Two uprights of a welding turntable stand 508 mm apart, measured between their inner faces. Near the floor they need cross members that fix this distance and keep the faces parallel. There are two per machine, 600 a year, both 131 mm above the floor.

Each upright is 6.35 mm plate with an 11 mm hole at each member's centre line, reached by a screw and a 2 mm washer from outside. The frame's own loads here are small. The real case is a welder's boot: allow 1 kN at the middle of one member. Expect spatter, grinding dust and scraped paint.

A boot at mid-span sets the diameter. With the ends taken as free to turn, 1 kN × 508 mm / 4 is 127 N m. A 20 mm round bar has a section modulus of 785 mm³, so it sees 162 MPa. A 16 mm bar would see 316 MPa, more than soft stainless steel bears.

I turn it from 303 stainless, which cuts freely and needs no paint to be scraped off. Bare end faces also keep the length exact: they are faced to 508 mm and clamp directly on the uprights, so they set both distance and squareness.

Each end has an M10 thread, 21 mm deep and drilled 4.5 mm deeper for the tap. An M10 × 25 screw reaches 16.6 mm into it after washer and plate. The ends have 0.5 mm chamfers.

CAD program (build123d, mm):

```python
"""Tie rod."""

from math import hypot
from build123d import *

PITCH = {3: 0.5, 4: 0.7, 5: 0.8, 6: 1, 8: 1.25, 10: 1.5, 12: 1.75}
TAP_DRILL = {4: 3.3, 5: 4.2, 6: 5, 8: 6.8, 10: 8.5, 12: 10.2}
UPRIGHT_X = 254  # inner face
ROD_D = 20
DOWN = (Align.CENTER, Align.CENTER, Align.MAX)


def chamfered(outline):
    """The corners of an outline; a third number at a corner is its chamfer."""
    corners = []
    for k, (x, y, *size) in enumerate(outline):
        for nx, ny, *_ in (outline[k - 1], outline[(k + 1) % len(outline)]) if size else ():
            share = size[0] / hypot(nx - x, ny - y)
            corners.append((x + (nx - x) * share, y + (ny - y) * share))
        corners += [] if size else [(x, y)]
    return corners


def profile(outline, plane=Plane.XZ):
    """A sketch through the corners of an outline; on XZ they are radius and height."""
    with BuildSketch(plane) as sketch:
        with BuildLine():
            Polyline(chamfered(outline), close=True)
        make_face()
    return sketch.sketch


def bore(d, depth):
    Cylinder(d / 2, depth, align=DOWN, mode=Mode.SUBTRACT)


def tapped(d, depth):
    """A blind thread, drilled three pitches deeper."""
    bore(d, depth)
    bore(TAP_DRILL[d], depth + 3 * PITCH[d])


def at_height(z, points):
    return [Location((x, y, z)) for x, y in points]


def from_below(z, points):
    return [Location((x, y, z), (180, 0, 0)) for x, y in points]


def rod_outline(d, length):
    return [(0, 0), (d / 2, 0, 0.5), (d / 2, length, 0.5), (0, length)]


def make_tapped_rod(d, length, thread, depth):
    with BuildPart() as rod:
        revolve(profile(rod_outline(d, length)), Axis.Z)
        with Locations(at_height(length, [(0, 0)]) + from_below(0, [(0, 0)])):
            tapped(thread, depth)
    return rod.part


TIE_ROD = (ROD_D, 2 * UPRIGHT_X, 10, 21)

result = make_tapped_rod(*TIE_ROD)
```
